This is the fixed iron of a two-pole, three-phase induction motor built into a grinding spindle: 0.75 kW, 60 Hz, 2.1 N·m running and up to 12 N·m at starting.

It sits in a cast iron housing with a 114 mm H6 bore, against a shoulder 110 mm in the bore, and must not creep when the housing is warm. The rotor inside is 65.3 mm across and 90 mm long, with 17 bars. An air gap of 0.3 to 0.5 mm is wanted. The windings are laid in by hand through the bore, and their end turns may be up to 104 mm across. Assume 0.6 T peak in the gap. We build 200 a year and will not buy press tools.

Without press tools, the laminations are laser-cut from 0.5 mm M400-50A sheet, stacked to the rotor's 90 mm and ground. The outside is 114.04 mm or a little over, so the core is shrunk into the warmed housing and stays tight.

A 66 mm bore gives a 0.35 mm gap. There are 24 slots: eight for each phase, and no common factor with 17 bars, which avoids cogging.

The slots end at 45 mm radius and leave 12 mm of iron behind them. In a two-pole motor that back carries half the pole's flux: 0.6 × 33/12 = 1.65 T, about as much as this steel should see. The teeth keep an even 3.7 mm width, which gives 0.6 × 8.64/3.7 = 1.4 T. Slot mouths are 2.2 mm wide, enough to feed the wires in one by one.

CAD program (CadQuery, mm):

```python
"""Stator core."""

from math import radians, tan
import cadquery as cq

SHRINK = 0.04
STATOR_D = 114
STATOR_BORE = 66
STACK_L = 90
SLOTS, SLOT_FROM, SLOT_TO, TOOTH_W, SLOT_MOUTH = 24, 34, 45, 3.7, 2.2


def slots():
    """The stator's slots, between teeth of even width."""
    half = [(r, r * tan(radians(180 / SLOTS)) - TOOTH_W / 2) for r in (SLOT_TO, SLOT_FROM)]
    slot = (
        cq.Workplane("XY")
        .polyline(half + [(r, -w) for r, w in half[::-1]])
        .close()
        .extrude(STACK_L)
        .edges("|Z")
        .fillet(1.2)
        .val()
    )
    return cq.Workplane("XY").polarArray(0, 0, 360, SLOTS).eachpoint(lambda loc: slot.moved(loc))


stock = 0

core = (
    cq.Workplane("XY")
    .circle((STATOR_D + SHRINK + stock) / 2)
    .circle((STATOR_BORE - stock) / 2)
    .extrude(STACK_L)
    .cut(slots())
    .polarArray(STATOR_BORE / 2, 0, 360, SLOTS)
    .rect(4, SLOT_MOUTH)
    .cutBlind(STACK_L)
)

result = core
```
